- Right half of a survey drone's body. It meets the left half on the centre plane and is bonded round plywood frames up to 173 mm wide.
- Datum: x aft from the wing's leading edge, y right from the centre plane, z up, with the wing's chord line at z 303.
- The body runs from x -655 to 265.
- Hatch: x -518 to -83, above an edge that rises from z 249 to 262. Wing opening: x 0 to 247, out to y 71.
- Camera window in the belly: 62 long, out to y 34, centred on x -135.
- In the side: launch sockets 22 across at x -8 and 109, z 187, mouths at y 88; 20 mm switches at x -256 and -220, z 180; M16 charging socket at x -292, z 180; M8 fuelling valve at x 36, z 254; static port, 1.5 mm bore, at x -325, z 195.
- On the centre plane, half in each shell: pitot tube 6.35 across, along x at z 216 in the nose; 3 mm hole at x -543, z 276 for a wire that opens the hatch's latch; the airbag blower's spigot, 18 across, down through the belly at x -78.
- The packed airbag is bonded under the belly, x -98 to 222, out to y 22.
- The tank bay, x -64 to 247, must drain.
- Petrol splashes, rain, air at 30 m/s.
- 120 a year.

Petrol rules the material, so I take PET sheet. The part is 920 mm long and only 88 mm deep, and 120 a year would not repay an injection mould of that size. Vacuum forming needs one simple mould.

Splitting the body on its centre plane leaves no undercut, and 2 degrees of draft on deck and belly lets the shell come out. The wall is 1.4 mm; the bonded frames hold its shape, so it needs no ribs of its own.

All openings are cut after forming, so the mould stays plain. The hatch opening has 8 mm corners for the cutter, and 0.6 mm of gap at its ends. The wing opening and the camera window have 3 mm corners: a round cutter cannot leave square ones, and the sheet would crack from them. The 8 mm foam that seals the wing reaches into the opening's corners, and 8 mm corners would stop it; 3 mm ones press only 3 x (√2 - 1) = 1.2 mm into it, and it gives. The launch holes are 22.3 mm, which leaves 0.15 mm all round the sockets for glue. Two 6 mm drains, at x -52 and 165, let spilt petrol out of the tank bay. They sit at y 28 to clear the airbag, but the belly is lowest at the seam, so up to 25 x tan 2° = 0.9 mm of petrol would stay there, inboard of the drains. Once the frames are in, I therefore have that strip sanded and filled with petrol-proof epoxy, under 3 g a side. The body stands level meanwhile, and the epoxy comes up to the inner edge of the front drain, which lies 0.7 mm lower than the rear one. Petrol then runs off over it.

The part in CadQuery (millimetres):

```python
"""Right pod shell."""

import math
import cadquery as cq

POD_WALL = 1.4
BOND = 0.18  # glue line
SEAM = BOND / 2
POD_ROUTER_R = 8
OPENING_R = 3  # corners of the wing opening and the camera window
ARM_R = 19
BAY_FLOOR = -6.2
POD = [(-655, 0, 178, 178, 1, 1), (-646, 22, 157, 204, 1, 1), (-610, 45, 126, 239, 1, 1), (-560, 63, 100, 267, 0.92, 1),
       (-495, 77, 83, 298, 0.88, 0.95), (-420, 85, 75, 322, 0.9, 0.82), (-350, 88, 75, 329, 0.88, 0.7), (-280, 88, 77, 319, 0.7, 0.6),
       (-210, 88, 80, 304, 0.48, 0.55), (-140, 88, 81, 298, 0.36, 0.55), (-40, 88, 81, 298, 0.36, 0.55), (10, 88, 81, 301, 0.36, 0.55),
       (140, 88, 81, 301, 0.36, 0.55), (200, 86, 84, 299, 0.38, 0.55), (265, 80, 92, 294, 0.45, 0.6)]
POD_HALF, POD_END, POD_DRAFT = 88, POD[-1][0], 2  # degrees: outward from the seam the deck falls and the belly rises
HATCH_X = -83
HATCH_Z = 262
HATCH_L = 435
HATCH_TILT = 1.7
HATCH_GAP = 0.6
HATCH_RIM_GAP = 0.2
WING_OPENING = (0, 247, 71)
LAUNCH_X = (-8, 109)
LAUNCH_Z = 187
LAUNCH_HOLE = 22.3
PITOT_Z = 216
PITOT_X = -645
PITOT_L = 30
PITOT_HOLE = 6.5
STATIC_X = -325
STATIC_Z = 195
STATIC_HOLE = 1.5
WINDOW = (62, 68)
AIRBAG_Z = 69
BLOWER = (20, 40)
BLOWER_Z = 108
BLOWER_HOLE = 18.5
DRAINS = [(x, 28) for x in (-52, 165)]  # inboard of them the belly is filled with epoxy, up to the front one's edge
DRAIN_D = 6
SWITCH_X = (-256, -220)
SWITCH_Z = 180
SWITCH_HOLE = 20
CHARGE_X = -292
CHARGE_HOLE = 16.5
FILLER_X = 36
FILLER_Z = 254
FILLER_HOLE = 8.2
RELEASE_D = 3  # a wire pushed through this hole in the nose opens the latch by hand
FRONT_WALL_X = -68
TRAY_TOP = 2
LENS_X = -135


def sin(degrees):
    return math.sin(math.radians(degrees))


def cos(degrees):
    return math.cos(math.radians(degrees))


def tan(degrees):
    return math.tan(math.radians(degrees))


def block(x, y, z):
    return cq.Workplane(origin=(x[0], y[0], z[0])).box(x[1] - x[0], y[1] - y[0], z[1] - z[0], centered=False)


def rod(d, start, end):
    way = cq.Vector(end) - cq.Vector(start)
    return cq.Workplane(obj=cq.Solid.makeCylinder(d / 2, way.Length, cq.Vector(start), way))


def running(steps):
    """The running totals of the steps, from 0."""
    totals = [0]
    for step in steps:
        totals.append(totals[-1] + step)
    return totals


def interval(run, s):
    """The index of the interval of run that holds s."""
    return min(sum(r <= s for r in run), len(run) - 1) - 1


def pod_row(x):
    """The row at x, on curves through the given rows that never overshoot them."""
    run = [math.sqrt(r[0] - POD[0][0]) for r in POD]
    rates = [[(v - u) / (t - s) for u, v in zip(a, b)] for a, b, s, t in zip(POD, POD[1:], run, run[1:])]
    slopes = [rates[0], *([2 * p * q / (p + q) if p * q > 0 else 0 for p, q in zip(a, b)] for a, b in zip(rates, rates[1:])), rates[-1]]
    s = math.sqrt(x - POD[0][0])
    k = interval(run, s)
    h = run[k + 1] - run[k]
    t = (s - run[k]) / h
    return [(1 + 2 * t) * (1 - t) ** 2 * a + t * (1 - t) ** 2 * h * p + t * t * (3 - 2 * t) * b + t * t * (t - 1) * h * q
            for a, b, p, q in zip(POD[k], POD[k + 1], slopes[k], slopes[k + 1])][1:]


def pod_points(x, count):
    """Evenly spaced points on the right half of the section at x, from the top down."""
    w, belly, top, upper, lower = pod_row(x)
    h, turns = (top - belly) / 2, [1.5 * k for k in range(61)]
    fine = [(0, h), *((w - upper * w * (1 - sin(t)), h - upper * h * (1 - cos(t))) for t in turns),
            *((w - lower * w * (1 - cos(t)), lower * h * (1 - sin(t)) - h) for t in turns), (0, -h)]
    fine = [cq.Vector(x, y, belly + h + z * (1 - y * tan(POD_DRAFT) / h)) for y, z in fine]
    run = running((b - a).Length + 1e-9 for a, b in zip(fine, fine[1:]))
    spots = [(interval(run, s), s) for s in (run[-1] * k / count for k in range(count + 1))]
    return [fine[i] + (fine[i + 1] - fine[i]) * ((s - run[i]) / (run[i + 1] - run[i])) for i, s in spots]


def pod_inside(x, inset, count=36):
    """Those points, inset square to the skin."""
    points, ahead = pod_points(x, count), pod_points(x + 0.05, count)
    ring = [cq.Vector(x, -points[1].y, points[1].z), *points, cq.Vector(x, -points[-2].y, points[-2].z)]
    normals = [(c - a).cross(q - p).normalized() for a, p, c, q in zip(ring, points, ring[2:], ahead)]
    return [p + n * inset for p, n in zip(points, normals)]


def pod_side(points, hand):
    step, fall = (points[1] - points[0]).Length, tan(POD_DRAFT)
    return cq.Edge.makeSpline([cq.Vector(p.x, hand * p.y, p.z) for p in points],
                              tangents=[cq.Vector(0, hand, -fall) * step, cq.Vector(0, -hand, -fall) * step],
                              parameters=list(range(len(points))), scale=False)


def pod_wire(points):
    return cq.Wire.assembleEdges([pod_side(points, hand) for hand in (1, -1)])


def pod_rings(inset=0.0):
    """Half sections at smooth steps along the crown; they run on past the pod's end."""
    start, end = POD[0][0] + 0.2, POD_END + 25
    crown = [(x, pod_row(x)[2]) for x in (start + (end - start) * (k / 300) ** 2 for k in range(301))]
    run = running(math.dist(a, b) for a, b in zip(crown, crown[1:]))
    spots = [(interval(run, s), s) for s in (run[-1] * (k / 47) ** 1.15 for k in range(48))]
    rings = [pod_inside(crown[i][0] + (crown[i + 1][0] - crown[i][0]) * (s - run[i]) / (run[i + 1] - run[i]), inset) for i, s in spots]
    for k in (0, -1):
        rings[k] = [cq.Vector(rings[k][0].x, p.y, p.z) for p in rings[k]]
    return rings


def pod_body(inset=0.0):
    return cq.Workplane(obj=cq.Solid.makeLoft([pod_wire(points) for points in pod_rings(inset)]))


# on the hatch's lower edge, at its rear; seen from the side
HATCH_FRAME = cq.Plane((HATCH_X, 0, HATCH_Z), (cos(HATCH_TILT), 0, sin(HATCH_TILT)), (0, -1, 0))
LATCH_Z = TRAY_TOP - BAY_FLOOR + ARM_R
RELEASE_WAY = [HATCH_FRAME.toWorldCoords((x, LATCH_Z, 0)) for x in (-HATCH_L - 35, -HATCH_L - 8)]  # in line with the latch pin
BLOWER_X = FRONT_WALL_X - BLOWER[0] / 2
SIDE_HOLES = [*((x, LAUNCH_Z, LAUNCH_HOLE) for x in LAUNCH_X), (STATIC_X, STATIC_Z, STATIC_HOLE),
              *((x, SWITCH_Z, SWITCH_HOLE) for x in SWITCH_X), (CHARGE_X, SWITCH_Z, CHARGE_HOLE), (FILLER_X, FILLER_Z, FILLER_HOLE)]

hatch = (
    cq.Workplane(HATCH_FRAME)
    .center(-HATCH_L / 2, (120 - HATCH_RIM_GAP) / 2)
    .box(HATCH_L + 2 * HATCH_GAP, 120 + HATCH_RIM_GAP, 200)
    .edges("|Y")
    .fillet(POD_ROUTER_R)
)
wing_opening = (
    block(WING_OPENING[:2], (-WING_OPENING[2], WING_OPENING[2]), (HATCH_Z, 320))
    .edges("|Z")
    .fillet(OPENING_R)
)
window = (
    cq.Workplane(origin=(LENS_X, 0, pod_row(LENS_X)[1]))
    .box(*WINDOW, 20)
    .edges("|Z")
    .fillet(OPENING_R)
)

shell = (
    pod_body()
    .intersect(block((-700, POD_END), (SEAM, 100), (0, 400)))
    .cut(pod_body(POD_WALL))
    .cut(hatch)
    .cut(wing_opening)
    .cut(window)
    .cut(rod(PITOT_HOLE, (PITOT_X - 10, 0, PITOT_Z), (PITOT_X + PITOT_L, 0, PITOT_Z)))
    .cut(rod(RELEASE_D, *RELEASE_WAY))
    .cut(rod(BLOWER_HOLE, (BLOWER_X, 0, AIRBAG_Z), (BLOWER_X, 0, BLOWER_Z)))
)
for x, y in DRAINS:
    shell = shell.cut(rod(DRAIN_D, (x, y, pod_row(x)[1] - 1), (x, y, pod_row(x)[1] + 6)))
for x, z, d in SIDE_HOLES:
    shell = shell.cut(rod(d, (x, POD_HALF - 8, z), (x, POD_HALF + 5, z)))

result = shell
```
